One of a pair, this bracket holds up one side of a connector panel over a robot's outer arm. The datum is the elbow axis at the arm's rim; "ahead" is toward the tool.

It stands on two M4 threads 47.5 mm to the side, 7 mm ahead and behind. The panel's underside is 187 mm up, with M3 screws 24 mm to the side, 93 mm ahead and 23 mm behind. A cross bar ends 33 mm to the side and takes two M3 screws 16 mm behind, 142 and 154 mm up. A 36 x 56 mm circuit board needs two M3 mounts 46 mm apart.

The elbow motor reaches 30 mm to the side and 73 mm up. Another motor stands 24 to 79 mm ahead, 122 mm high. The cover's inside is 54 mm from the axis at the rim and leans in to 46 mm at the panel. A tug on the cables puts 50 N sideways on this bracket, 218 mm up. Yearly need: 600.

The second motor blocks the ground under the panel's front half, so the bracket stands beside the elbow motor and reaches forward over the other one. It is laser-cut from 3 mm sheet, bent at foot and top, and zinc-plated.

The upright's inner face is 33 mm out, 3 mm clear of the elbow motor and against the cross bar's end. A foot 26 mm wide turns outward to the two screws and stays inside the cover. The upright widens to 41 mm, and an arm runs forward at least 140 mm up. It is 35 mm deep at its root and tapers toward the tip. Two 12 mm tabs turn inward under the panel's screws, with holes for pressed-in nuts.

Standing alone, 50 N on a 212 mm lever would give 10.6 N m, or 272 MPa in the 26 x 3 mm section. Mild sheet would stay bent; S355 does not, and the cross bar lowers the stress further. The board's two holes lie above the elbow motor, where it has room on the inner side.

The part in build123d (millimetres):

```python
"""Right support. The elbow axis is x = y = 0 and the arm's rim is z = 278; ahead is -x, and this bracket stands at +y."""

from collections import namedtuple
from build123d import *

DOWN = (0, 0, -1)
FAR = (0, 1, 0)
CUT = Mode.SUBTRACT
PITCH = {3: 0.5, 4: 0.7, 5: 0.8, 6: 1.0, 8: 1.25, 10: 1.5, 12: 1.75, 32: 1.5}
CLEAR = {3: 3.4, 4: 4.5, 5: 5.5, 6: 6.6, 8: 9.0, 10: 11.0}
LEAD_IN = 0.5
Holes = namedtuple("Holes", "at way d depth kind")  # kind: drill, flat (a counterbore), seat (bored, with a lead-in), and ream or tap, blind or through


def both_sides(*points):
    return [(x, side * y, z) for x, y, z in points for side in (1, -1)]


SHEET = 1.5
TAIL_R = 57
SEAM = 278
SUPPORT_TAPS = Holes(both_sides((-7, 47.5, SEAM), (7, 47.5, SEAM)), DOWN, 4, 10, "tap")
TOP_PANEL = (128, 60)
TOP_PANEL_Z = 465
TOP_FACE = TOP_PANEL_Z + SHEET
TOP_SCREWS = both_sides((-93, 24, TOP_FACE), (23, 24, TOP_FACE))
SUPPORT_T, SUPPORT_Y, SUPPORT_FOOT, SUPPORT_TAB, SUPPORT_TAB_Y = 3, 33, (26, 52.2), 12, 19
SUPPORT_REAR, SUPPORT_KNEE, SUPPORT_BEAM = 28, (295, 418), (442, 453)
CLINCH_HOLE = 4.2
BRAKE_BOARD_AT = (8, 384)
BRAKE_BOARD_HOLES = [(0, -23), (0, 23)]
STANDOFF_HOLES = Holes([(BRAKE_BOARD_AT[0] + x, SUPPORT_Y, BRAKE_BOARD_AT[1] + z) for x, z in BRAKE_BOARD_HOLES], FAR, CLINCH_HOLE, 2 * SUPPORT_T, "drill")
CLIP_BAR, CLIP_BAR_X, CLIP_BAR_Z, BAR_SCREWS = (8, 20), 12, 426, 12  # the cross bar, which joins the two supports
BAR_END_TAPS = [Holes([(CLIP_BAR_X + CLIP_BAR[0] / 2, side * SUPPORT_Y, CLIP_BAR_Z + k * BAR_SCREWS / 2) for k in (1, -1)], (0, -side, 0), 3, 8, "tap") for side in (1, -1)]


def disc(d, z0, z1, at=((0, 0),), mode=Mode.ADD):
    with Locations(*[(p[0], p[1], (z0 + z1) / 2) for p in at]):
        Cylinder(d / 2, abs(z1 - z0), mode=mode)


def drill(*sets):
    """Cuts sets of holes; a blind thread has three pitches of core hole under it."""
    for holes in sets:
        with Locations(*[Plane(p, z_dir=holes.way) for p in holes.at]):
            Cylinder(holes.d / 2, holes.depth, align=(Align.CENTER, Align.CENTER, Align.MIN), mode=CUT)
            if holes.kind == "tap":
                pitch = PITCH[holes.d]
                Cylinder((holes.d - pitch) / 2, holes.depth + 3 * pitch, align=(Align.CENTER, Align.CENTER, Align.MIN), mode=CUT)
        if holes.kind == "seat":
            countersink(holes)


def countersink(holes, size=LEAD_IN):
    with Locations(*[Plane(p, z_dir=holes.way) for p in holes.at]):
        Cone(holes.d / 2 + size, holes.d / 2, size, align=(Align.CENTER, Align.CENTER, Align.MIN), mode=CUT)


def bent_section(plane, thickness, *corners):
    """The section of a bent sheet from the corners of its middle line; inside radii are one thickness."""
    with BuildSketch(plane) as section:
        with BuildLine():
            FilletPolyline(*corners, radius=1.5 * thickness)
        trace(line_width=thickness)
    return section.sketch


def support_elevation():
    """The upright of a panel support as (x, z), from its foot round both tabs and back."""
    foot, (low, high), (under, over) = SUPPORT_FOOT[0] / 2, SUPPORT_KNEE, SUPPORT_BEAM
    front = TOP_SCREWS[0][0] - SUPPORT_TAB / 2
    return [(-foot, SEAM), (foot, SEAM), (foot, low), (SUPPORT_REAR, low + 2 * foot), (SUPPORT_REAR, TOP_PANEL_Z),
            (SUPPORT_REAR - SUPPORT_TAB, TOP_PANEL_Z), (SUPPORT_REAR - SUPPORT_TAB, over), (front + SUPPORT_TAB, over),
            (front + SUPPORT_TAB, TOP_PANEL_Z), (front, TOP_PANEL_Z), (front, under), (-foot, high)]


def panel_support():
    y, low, high = SUPPORT_Y + SUPPORT_T / 2, SEAM + SUPPORT_T / 2, TOP_PANEL_Z - SUPPORT_T / 2
    with BuildPart() as support:
        extrude(bent_section(Plane.YZ, SUPPORT_T, (SUPPORT_FOOT[1], low), (y, low), (y, high), (SUPPORT_TAB_Y, high)), TOP_PANEL[0], both=True)
        with BuildSketch(Plane.XZ):
            Polygon(*support_elevation(), align=None)
            with Locations(*[(x, z) for x, _, z in BAR_END_TAPS[0].at]):
                Circle(CLEAR[3] / 2, mode=CUT)
        extrude(amount=TAIL_R, both=True, mode=Mode.INTERSECT)
        disc(CLEAR[4], SEAM, SEAM + SUPPORT_T, SUPPORT_TAPS.at, CUT)
        disc(CLINCH_HOLE, TOP_PANEL_Z - SUPPORT_T, TOP_PANEL_Z, TOP_SCREWS, CUT)
    return support.part


with BuildPart() as support:
    add(panel_support())
    drill(STANDOFF_HOLES)

result = support.part
```
